Therapists steer a walking exoskeleton by two tubular handles behind the wearer's pelvis. This part joins one handle to the pelvis frame.

Requirements, measured forward from the frame's rear edge:
- The frame's underside is flat and 34 mm deep. It has two M6 threads, at 8 and 23 mm, on the line of the tube.
- The handle is a level tube, 18 mm outside, entering from the rear. Its end lies at 31 mm. Two upright 6.6 mm holes pass through it, in line with the threads.
- The therapist pulls up or down with 300 N, 163 mm behind the rear edge.
- Hands pass close below.
- 80 a year, indoors.

The pull makes 300 × 163 = 49 N m at the mouth, so the tube wants as long a seat as the frame allows. I take a block 34 mm deep and bore it 18.2 mm by 31 mm. The 3 mm left at the end stops the tube where its holes meet the threads.

Two 6.6 mm holes run through block and tube, so the same M6 screws hold both to the frame. The mouth's edge then carries about 49 / 0.031 + 300 = 1.9 kN. The block is 30 mm wide and 24 mm high, which leaves 2.9 mm of wall above and below the tube and 5.9 mm at its sides.

The two long lower edges have an 8 mm radius for passing hands. Left square, the lower edges of the front and rear faces would still scrape them, so a 1 mm radius runs along both and on up the sides to the frame. It leaves 2.7 mm of wall below the tube where this begins to bear, 0.4 mm inside the mouth. It is milled from 6061, with the holes drilled in a jig so that they line up with the tube's.

The model, in CadQuery:

```python
"""Handle socket. The rear handle's tube lies along z, which runs forward from the middle of the block; y is up.
The frame's rear edge is at z = -17."""

import cadquery as cq

CLEAR = {3: 3.4, 4: 4.5, 5: 5.5, 6: 6.6, 8: 9}  # ISO 273 medium
LEAD = 0.4
PELVIS_T = 34
SOCKET_W = 30
SOCKET_H = 24
SOCKET_BOLTS = (6, -9)
SOCKET_END = 3
REAR_TUBE = 18

y = SOCKET_H / 2
socket = (
    cq.Workplane("XY")
    .box(SOCKET_W, SOCKET_H, PELVIS_T)
    .edges("|Z and <Y")
    .fillet(8)
    .edges("|X and <Y")
    .fillet(1)  # for passing hands; runs on round the corners and up the sides
)
socket = (
    socket.faces("<Z")
    .workplane(origin=(0, 0, 0))
    .hole(REAR_TUBE + 0.2, PELVIS_T - SOCKET_END)
    .faces("<Z")
    .edges(cq.selectors.RadiusNthSelector(-1))
    .chamfer(LEAD)
)
socket = (
    socket.copyWorkplane(cq.Workplane("XZ", origin=(0, -y, 0)))
    .pushPoints([(0, z) for z in SOCKET_BOLTS])
    .hole(CLEAR[6])
)

result = socket
```
